A 170 kg laser cart rolls on four swivel casters, and this part is its floor. It fits between two sheet-steel side walls whose inner faces are 447 mm apart, and is 927 mm long from the front posts to the rear ones. Measured from the cart's midline and front, the casters' M12 stems stand at ±196 mm, 82 and 850 mm back, and their wheels trail 16 mm. A 62 kg chiller rests on two 20 mm square bars that cross the floor at 185 and 745 mm, held by M6 screws from below at ±150 mm. A 6 mm lead in a grommet leaves downward 110 mm to the right and 62 mm back. The workshop floor is even, and 150 carts are built a year.

Each caster carries 170 / 4 = 42.5 kg, or 417 N. Its stem stands 27 mm inside the wall that loads it, and its wheel can trail 16 mm further in: 18 N·m. On a strip of floor 100 mm wide, 2.66 mm sheet sees about 153 MPa. In 1.52 mm it would be near 470 MPa, more than soft DC01 stands, so the floor has the thicker sheet.

It is laser-cut and folded into a tray with four lips, 22 mm high. They stiffen the edges beside the casters and lie flat against the walls and posts for welding. They point up, so nothing hangs down toward the wheels.

The holes are cut with the outline: four of 13.5 mm for the casters, four of 6.6 mm under the chiller's bars, and one of 20 mm for the lead's grommet.

CAD program (FreeCAD, mm):

```python
"""Cart floor."""

import math
import FreeCAD as App
import Part
from FreeCAD import Vector

CLEARANCE = {3: 3.4, 4: 4.5, 4.2: 4.8, 5: 5.5, 6: 6.6, 8: 9, 10: 11, 12: 13.5, 16: 17.5}
CART_HALF = 225
CART_L = 930
CART_BOTTOM = 88
SKIN, CHASSIS = 1.52, 2.66
TRAY_LIP = 22
CASTERS = (196, 82, 850)
CHILLER_Y = 465
CHILLER_FEET = (150, 280)
LEAD_HOLE, LEAD_SPOT = 20, (110, 62)  # for the grommet of the 6 mm lead

PZ = Vector(0, 0, 1)


def four(u, v, at=(0, 0)):
    return [(at[0] + a * u, at[1] + b * v) for a, b in ((1, 1), (-1, 1), (-1, -1), (1, -1))]


def flange(reach, span, t, leg):
    """Folds a leg up from a sheet's edge, reach along x."""
    def point(x, z):
        return Vector(reach + x, -span / 2, z)

    def bend(r):
        middle = point(r * math.sqrt(0.5), 2 * t - r * math.sqrt(0.5))
        return Part.Arc(point(0, 2 * t - r), middle, point(r, 2 * t)).toShape()

    top = 2 * t + leg
    profile = Part.Wire([
        bend(2 * t),
        Part.makeLine(point(2 * t, 2 * t), point(2 * t, top)),
        Part.makeLine(point(2 * t, top), point(t, top)),
        Part.makeLine(point(t, top), point(t, 2 * t)),
        bend(t),
        Part.makeLine(point(0, t), point(0, 0)),
    ])
    return Part.Face(profile).extrude(Vector(0, span, 0))


def tray(origin, wide, high, t, leg):
    """A sheet with its underside at the origin and four flanges folded up; wide and high are its flat floor."""
    sheet = Part.makeBox(wide, high, t, Vector(-wide / 2, -high / 2, 0))
    flanges = []
    for turn, reach, span in ((0, wide, high), (90, high, wide), (180, wide, high), (270, high, wide)):
        flanges.append(flange(reach / 2, span, t, leg).rotated(Vector(0, 0, 0), PZ, turn))
    return sheet.multiFuse(flanges).removeSplitter().translated(origin)


INNER = CART_HALF - SKIN
CASTER_SPOTS = [(side * CASTERS[0], y) for side in (1, -1) for y in CASTERS[1:]]
CHILLER_SPOTS = four(*CHILLER_FEET, (0, CHILLER_Y))


def cart_tray(z, t, y0, y1):
    """A tray between the side frames; its flanges lie against them."""
    return tray(Vector(0, (y0 + y1) / 2, z), 2 * (INNER - 2 * t), y1 - y0 - 4 * t, t, TRAY_LIP - 2 * t)


def holes(d, spots):
    """Cutters that pass right through the sheet."""
    return [Part.makeCylinder(d / 2, CHASSIS + 2, Vector(x, y, CART_BOTTOM - 1)) for x, y in spots]


floor = cart_tray(CART_BOTTOM, CHASSIS, SKIN, CART_L - SKIN)
floor = floor.cut(holes(CLEARANCE[12], CASTER_SPOTS)
                  + holes(LEAD_HOLE, [LEAD_SPOT])
                  + holes(CLEARANCE[6], CHILLER_SPOTS))

result = floor
Part.show(result)
```
